- Keeps leaves in a filter canister when the pump stops; the flow lifts it when the pump runs.
- Datum: the hinge axis, 5.5 mm above the canister's floor; y is rearward.
- Mouth in the floor: 192 mm wide, from y = 11.3 to 28.1 mm.
- Two fixed 3 mm pins on the axis reach from supports, 217.6 mm apart, 13.8 mm inward.
- The canister's front wall is at y = -4.2 mm. A basket's rim starts at y = 36.5 mm.
- One torsion spring on the axis closes it with 8 N mm when shut and about 21 N mm at 70 degrees, where the flap must stop.
- Flow: 12 m³/h upward, about 1 m/s in the mouth. Wet leaves up to 1 kg may lie on it when the robot is lifted out.
- 60,000 a year, in chlorinated water.

The flow can give about 0.5 kPa on the mouth, or 1.7 N at a lever of 20 mm: 33 N mm to start with, against 8 from the spring. So the flap must add little weight of its own. Polypropylene is nearly weightless in water.

The plate is 217 x 34 mm and 2.2 mm thick. It lies on the floor and laps the mouth by 7 mm at the rear and 12 mm at each side, so the kilogram of leaves rests on the canister's floor through it. Seven ribs, 2.3 mm high, stiffen it across the mouth.

Two knuckles with 3.25 mm holes turn on the pins. Each has a horn 10 mm from the axis, set so that it meets the front wall at 70 degrees; the flap needs no other stop. The rear edge keeps 1.5 mm from the basket. In the mould, a slide at each end cores the pin's hole.

CAD program (build123d, mm):

```python
"""Inlet flap, drawn where it lies in the robot: y runs rearward and z up, and the hinge axis, the brief's datum, is at y = -100.5, z = 203.5."""

import math
from build123d import *

WALL, DRAFT = 2.5, 0.7  # usual wall and draft of the mouldings
CUT = Mode.SUBTRACT
SLOT_Y = (-91, -66)
MOUTH_Z = 195.5
CANISTER_TOP = 275
CANISTER_WALL = 2.2
LEDGE_Z = MOUTH_Z + WALL
CANISTER_RIM = [(0, 11, 47), (38, 42, 5), (117, 42, 10), (117, -107.5, 4.5)]
FLAP_Y, FLAP_Z, FLAP_X, FLAP_OPEN = -100.5, 203.5, 108.5, 70


def lean(depth, draft=DRAFT):
    return depth * math.tan(math.radians(draft))


def polar(r, angle):
    return r * math.cos(math.radians(angle)), r * math.sin(math.radians(angle))


def across(along, at):
    """The sketch plane square to an axis; it takes (x, y) along Z, (y, z) along X and (x, z) along Y."""
    return {"Z": Plane.XY.offset(at), "X": Plane.YZ.offset(at), "Y": Plane.XZ.offset(-at)}[along]


def box(u0, u1, v0, v1, r=0):
    (u0, u1), (v0, v1) = sorted((u0, u1)), sorted((v0, v1))
    return [(u0, v0, r), (u1, v0, r), (u1, v1, r), (u0, v1, r)]


def outline(corners, inset=0.0):
    """A closed wire through corners (u, v) or (u, v, radius), moved inward by inset."""
    spots = [Vector(*p[:2]) for p in corners]
    hand = math.copysign(1, sum(a.cross(b).Z for a, b in zip(spots, spots[1:] + spots[:1])))
    turns = []
    for k, p in enumerate(spots):
        come, go = (p - spots[k - 1]).normalized(), (spots[(k + 1) % len(spots)] - p).normalized()
        bend = math.atan2(come.cross(go).Z, come.dot(go))
        tip = p + Vector(0, 0, hand).cross(come + go) * (inset / (1 + come.dot(go)))
        r = corners[k][2] if len(corners[k]) > 2 else 0
        r = max(r - inset * math.copysign(1, bend * hand), 0.3) if r else 0
        reach = r * math.tan(abs(bend) / 2)
        turns.append((tip - come * reach, tip + (go - come).normalized() * (r / math.cos(bend / 2) - r) if r else None, tip + go * reach))
    edges = []
    for (start, middle, end), after in zip(turns, turns[1:] + turns[:1]):
        edges += [Edge.make_three_point_arc(start, middle, end)] if middle is not None else []
        edges += [Edge.make_line(end, after[0])] if (after[0] - end).length > 1e-6 else []
    return Wire(edges)


def pad(corners, start, end, along="Z", draft=DRAFT, inset=0.0):
    """An outline extruded from start, where its sizes hold, to end; its walls lean in by the draft."""
    base = across(along, start)
    way = across(along, end).origin - base.origin
    solid = Solid.extrude(Face(base * outline(corners, inset)), way)
    return solid.draft([f for f in solid.faces() if abs(f.normal_at().dot(way)) < 1e-6], Plane(base.origin, z_dir=way), draft) if draft else solid


def turned(profile, at=(0, 0), along="Z"):
    """A profile of (radius, height[, corner radius]) revolved about an axis through at."""
    way = -1 if along == "Y" else 1
    section = Face(Plane.XZ * outline([(p[0], way * p[1], *p[2:]) for p in profile]))
    return Solid.revolve(section, 360, Axis.Z).moved(across(along, 0).location * Pos(*at))


def peg(d, start, end, at=(0, 0), along="Z", draft=DRAFT, lead=0.0):
    """A round boss or core pin, d across at start. lead chamfers its end; a negative lead flares its start."""
    way, r = math.copysign(1, end - start), d / 2 - lean(abs(end - start), draft)
    side = [(d / 2, start), (r, end - way * lead), (r - lead, end)] if lead > 0 else [(d / 2 - lead, start), (d / 2, start - way * lead), (r, end)] if lead else [(d / 2, start), (r, end)]
    return turned([(0, start), *side, (0, end)], at, along)


def web(corners, x, thick, root, tip, pull="Z"):
    """A rib or lug with that side view at x; it thins from its root to its tip along the pull."""
    return pad(corners, x - thick, x + thick, "X", 0) & pad(box(x - thick / 2, x + thick / 2, -400, 400), root, tip, pull, 0.55)


def pair(*shapes):
    """Features of the right side, and their mirror images."""
    return [s for shape in shapes for s in (shape, shape.mirror(Plane.YZ))]


def flap_pin_holes(start, end, d):
    return pair(peg(d, start, end, (FLAP_Y, FLAP_Z), "X", 0))


reach = FLAP_Y - CANISTER_RIM[-1][1] - CANISTER_WALL - lean(CANISTER_TOP - FLAP_Z - 9, 0.55)  # to the canister's front wall
horn = polar(10, math.degrees(math.acos(-reach / 10)) - FLAP_OPEN)
knuckle = [(FLAP_Y - 3, FLAP_Z - 3, 2.9), (FLAP_Y + 1, LEDGE_Z + 0.5), (FLAP_Y + 9, LEDGE_Z + 1), (FLAP_Y + horn[0], FLAP_Z + horn[1]), (FLAP_Y - 3, FLAP_Z + 3, 3)]
with BuildPart() as flap:
    add(pad(box(-FLAP_X, FLAP_X, FLAP_Y + 1, SLOT_Y[1] + 0.5, 1), LEDGE_Z, LEDGE_Z + 2.2))
    add([pad(box(x - 0.7, x + 0.7, FLAP_Y + 8, SLOT_Y[1] - 2), LEDGE_Z + 2, LEDGE_Z + 4.5) for x in range(-75, 76, 25)])
    add(pair(web(knuckle, FLAP_X - 10.2, 3.5, LEDGE_Z, FLAP_Z + 10)))
    add(flap_pin_holes(FLAP_X - 13, FLAP_X, 3.25), mode=CUT)

result = flap.part
```
